The last cell in a toy's battery box needs a contact at its negative end that passes current to a wire. Datum: the cell's axis, on the outer face of the plastic end wall. A coil spring comes through a hole in that wall, 5.6 mm across at this face; it is 4.6 outside, of 0.45 wire, presses with about 4 N and must stay on the contact during assembly. One plastic peg, 1.69 across and 1.6 high, stands 4.8 mm from the axis. The wire, 1 mm over its insulation, arrives at right angles to the line from axis to peg, from the right as seen from the cell with the peg below. It ends 5.1 mm from that line, 1 mm from the axis toward the peg, and is soldered before fitting. A rib of the end cap stands 0.32 mm off the wall behind the contact. It is 1 mm thick and lies just beyond the axis, away from the peg; beside it 1.8 mm is free between wall and cap. Current is 0.31 A, 0.85 at most. Damp hands and leaking cells happen. 50,000 a year.

With 0.32 mm between wall and rib, the sheet is 0.3 thick. The rib then takes the spring's 4 N, and the plate need not be stiff. At under an ampere plain steel conducts well enough. Nickel plating keeps it from rusting and takes solder.

The plate is 7 x 10 mm with rounded corners, so it covers the spring's hole all round. A 1.6 hole is pressed over the 1.69 peg and holds the plate until the cap is on.

The spring's end coil has a bore of 3.7. I draw up a collar of 3.78, 0.6 high, and the coil grips it.

A tag 2 mm wide reaches 2.6 out to the side. It keeps the solder away from the collar. It has no hole: the tag lies flat on the wall, and a wire hooked through a hole, with its solder, would stand about 0.5 mm proud on that side, while the rib leaves the plate only 0.02 to move, so the plate wouldn't seat. The wire's bared end is soldered flat along 2 mm of the tag's outer face, where 1.5 mm is free up to the cap; no solder may run round to the wall's side, or in under the rib, which starts level with the tag's edge. The tag ends 6.1 mm from the line through axis and peg, so the wire must run 1 mm further in than the brief has it, to 4.1 mm from that line. I ask that of the wire's designer, since a tag 1 mm longer would come within 0.6 mm of the next contact plate, which is 3 V away, in a place where cells leak. A die blanks the outline, pierces the holes and draws the collar in one strip.

CAD program (build123d, mm):

```python
"""Minus contact."""

from build123d import *

BAY_WALL = 1
SPRING_D = 4.6
SPRING_WIRE = 0.45
STRIP_T = 0.3
STRIP_W = 7
STRIP_CORNER = 2.5
DIMPLE_D = 3.4
COLLAR = (SPRING_D - 2 * SPRING_WIRE + 0.08, 0.6)  # diameter, height
SOLDER_TAG = (2.6, 2, 0.5)  # reach, width, place along the plate
PEG = (1.6, 1.6)  # diameter of the plate's hole, height of the peg
END_PEG = 4.8
END_LENGTH = 10
END_CELL = (END_LENGTH - STRIP_W) / 2
MINUS_CONTACT = (END_LENGTH, (END_CELL - END_PEG,), None, END_CELL, 1)
UP = (Align.CENTER, Align.CENTER, Align.MIN)


def contact_plate(length, pegs, dimple, collar, tag):
    """A strip along y, with a hole for its peg, a collar that the spring's end coil is pressed over, and a tag that a wire is soldered
    flat onto, on the cap's side, before the plate is fitted. The origin is the plate's middle, on the face toward the cap's rib; z points to the cell,
    whose axis is at y = 1.5, and the wall's outer face is at z = 0.3. This contact has no dimple."""
    rise = BAY_WALL
    with BuildPart() as plate:
        with BuildSketch():
            RectangleRounded(STRIP_W, length, STRIP_CORNER)
            with Locations(*((0, at) for at in pegs)):
                Circle(PEG[0] / 2, mode=Mode.SUBTRACT)
            if tag:
                reach, width, at = SOLDER_TAG
                with Locations((tag * STRIP_W / 2, at)):
                    RectangleRounded(2 * reach, width, width / 4)
        extrude(amount=STRIP_T)
        if collar is not None:
            with Locations((0, collar, 0)):
                Cylinder(COLLAR[0] / 2, STRIP_T + COLLAR[1], align=UP)
                Cylinder((COLLAR[0] - STRIP_T) / 2, STRIP_T + COLLAR[1], align=UP, mode=Mode.SUBTRACT)
        if dimple is not None:
            with Locations((0, dimple, STRIP_T)):
                Cone(DIMPLE_D / 2 + rise, DIMPLE_D / 2, rise, align=UP)
            with Locations((0, dimple, 0)):
                Cone(DIMPLE_D / 2 + rise, DIMPLE_D / 2, rise, align=UP, mode=Mode.SUBTRACT)
    return plate.part


result = contact_plate(*MINUS_CONTACT)
```
